Pressed on a motor shaft, this hub carries a small slip clutch that passes 0.4 N m. Measure from the rear bearing's inner ring, 19.9 mm outside, against which the hub stops. The 17.01 mm shaft, bored 14 mm, ends at 7.7. Up to 3.0 the hub passes a fixed 21.5 mm eye, and before it, up to 1.5, a shim and a wave washer of 20.7 mm bore. From 12.2 on it turns in a fixed 31.5 mm eye. It must house an 18 mm bearing, 4 wide, from 8.2, then a magnet ring's 17.96 mm spigot, 2 long. Round it go, in order, a standard 22 mm retaining ring, a 50 N spring, a pressure ring that must turn with the hub, a lining, a loose toothed ring of 22 mm bore at 10.2 to 11.7, and a second lining, 30 mm outside and 1 thick. Speed is 3,000 rpm; 1,500 are needed yearly.

The press fit decides the steel. The bore is 16.97 mm on a 17.01 mm shaft, and both walls are thin and share the strain. The hub's hoop stress is highest at the bore of its 19.5 mm collar, the thinner wall. With (D² + d²)/(D² − d²) at 7.33 for the collar and 5.22 for the shaft, it is about 206,000 × 0.04/17 × 7.33/(7.33 + 5.22) = 283 MPa, which leaves mild steel no reserve. I turn the hub from tempered 42CrMo4 tube and grind both bores.

A 19.5 mm collar passes the fixed eye and bears only on the inner ring. Then the barrel widens to 21.95 mm, on which the toothed ring turns freely. A 30 mm flange, 1.5 mm thick, backs the last lining, and a groove 21 mm in diameter takes the retaining ring that the spring pushes on.

Two milled flats, 20.5 mm apart, turn the pressure ring. They stop before the toothed ring, which needs a full round seat. At 8.2 the bore steps up to 17.99 mm for the bearing, with the magnet ring's spigot behind it.

The part in CadQuery (millimetres):

```python
"""Wrist brake hub. z runs from the joint's output face; the rear bearing's inner ring, from which the brief measures, ends at z = 61."""

import cadquery as cq

EASY_SLIP = 0.05  # for a loose ring, or in a seat that is milled round
PRESS = 0.02  # on a pressed seat; a bearing's ring takes half of it, as its maker asks
EDGE = 0.3

gear_end = 36
bearing = (17, 26, 5)  # 6803
tail_bearing = (12, 18, 4)  # 6701
collar = 19.5  # against an inner ring
stator = (31, 50, 10)  # bore, outside, stack
coil = (6, 7.5, 3)  # depth, width, overhang
hub_press = 0.04  # between ground faces
barrel = (22, 20.5)  # of the brake hub: diameter, across its flats
brake_clip = (21, 1.2)  # groove and thickness, as DIN 471
clip_land = 2  # beyond the groove
lining = 30
brake_spring = (0.25, 1.5, 3.3, 50)  # strip, fitted and free height, newtons as fitted
preload_ring = 1
brake_ring = (34, 1.5)

RUNNING_GAP = 0.5
STEP = 1.5  # of the pilots between gear, carrier and end plate
LIP = 1  # between shaft seal and bearing
SPRING_ROOM = 1
THRUST_SHIM = 0.5
LINING, HUB_FLANGE, CLIP_PLAY = 1, 1.5, 0.1
CODE_SPIGOT = 2  # the motor ring's spigot

journal = bearing[0] + PRESS / 2
hub_bore = journal - hub_press
tail_seat = tail_bearing[1] - PRESS / 2
front_bearing_at = gear_end - LIP
floor = front_bearing_at + bearing[2]
stack_at = floor + 1 + coil[2]
stack_end = stack_at + stator[2]
rear_bearing_at = stack_end + 2
spring_at = rear_bearing_at + bearing[2]
shim_end = spring_at + THRUST_SHIM
motor_end = shim_end + SPRING_ROOM + STEP
barrel_at = motor_end + RUNNING_GAP
clip_at = barrel_at + clip_land
clip_end = clip_at + brake_clip[1]
preload_at = clip_end + brake_spring[1]
toothed_at = preload_at + preload_ring + LINING
brake_end = toothed_at + brake_ring[1]
hub_end = brake_end + LINING + HUB_FLANGE
tail_at = hub_end - CODE_SPIGOT - tail_bearing[2]

bore_r, tail_r, barrel_r = hub_bore / 2, tail_seat / 2, (barrel[0] - EASY_SLIP) / 2
flange = hub_end - HUB_FLANGE
brake_hub_profile = [
    (bore_r, spring_at + EDGE),
    (bore_r + EDGE, spring_at),
    (collar / 2, spring_at),
    (collar / 2, barrel_at),
    (barrel_r - EDGE, barrel_at),
    (barrel_r, barrel_at + EDGE),
    (barrel_r, flange),
    (lining / 2, flange),
    (lining / 2, hub_end),
    (tail_r + EDGE, hub_end),
    (tail_r, hub_end - EDGE),
    (tail_r, tail_at),
    (bore_r, tail_at),
]

groove, clip = brake_clip
clip_groove = (
    cq.Workplane("XY", origin=(0, 0, clip_at))
    .circle(lining / 2)
    .circle(groove / 2)
    .extrude(clip + CLIP_PLAY)
)

flat_at = (barrel[1] + lining) / 2
flats = (
    cq.Workplane("XY", origin=(0, 0, motor_end - LINING / 2))
    .pushPoints([(0, flat_at), (0, -flat_at)])
    .box(lining, lining, toothed_at - motor_end, centered=(True, True, False))
)

result = (
    cq.Workplane("XZ")
    .polyline(brake_hub_profile)
    .close()
    .revolve(360, (0, 0), (0, 1))
    .cut(clip_groove)
    .cut(flats)
)
```
